A steel sealing band, 9 x 0.2 mm, ends in the head of our air cylinder. Design the piece that grips it there and keeps it taut at 20 N.

Take heights from the floor on which the band lies, and lengths from the barrel's end. The head has a T-slot above the band: 16 mm wide between heights 1 and 4 mm, with a 6 mm neck that is open to the top of the head at 11.8 mm. The slot is open at the head's outer face, at 31 mm. A clamp for another band covers the first 10 mm from above.

The band has a 2.5 mm hole at 27 mm. A fitter puts a pin through it to lever the band taut, and the grip must close while the pin is still in. Access is from above or from the end face. 1,600 a year.

The piece slides in from the end face and wedges itself between the band and the T-slot's roof. Two M3 set screws through it stand on the band and jack it upward, so the head needs no thread and the band no extra hole.

A flange 15 mm wide and 2.5 mm thick runs in the slot with 1 mm of side play and 0.5 mm of height. A 5.6 mm rib rises into the neck. It brings the height to 6 mm, of which each screw fills 4.7 mm when jacked, about one and a half diameters.

At 19 mm long it fits between the clamp and the end face. A notch in its outer end, 3 mm wide and 5 mm deep, leaves the band's hole bare for the pin.

It is milled from free-cutting steel, which holds small threads well, then tumbled and nickel plated.

The model, in build123d:

```python
"""Band lock. Its two set screws stand on the band and jack the flange up against the T-slot's roof. The notch bares the band's hole.

x runs outward from the lock's middle, which lies 20.5 mm from the barrel's end.
z runs up from the flange's underside, which lies 1.5 mm above the band's floor when jacked.
"""

from build123d import *

LOCK_L, LOCK_W, LOCK_FLANGE, LOCK_RIB, LOCK_H = 19, 15, 2.5, 5.6, 6
LOCK_SCREWS = (-6, 0)
LOCK_NOTCH_W, LOCK_NOTCH_DEPTH = 3, 5
UP = (Align.CENTER, Align.CENTER, Align.MIN)

with BuildPart() as lock:
    Box(LOCK_L, LOCK_W, LOCK_FLANGE, align=UP)
    Box(LOCK_L, LOCK_RIB, LOCK_H, align=UP)
    with Locations(*[(x, 0) for x in LOCK_SCREWS]):
        Hole(3 / 2)
    with BuildSketch():
        with Locations((LOCK_L / 2, 0)):
            SlotOverall(2 * LOCK_NOTCH_DEPTH, LOCK_NOTCH_W)
    extrude(amount=LOCK_H, mode=Mode.SUBTRACT)

result = lock.part
```
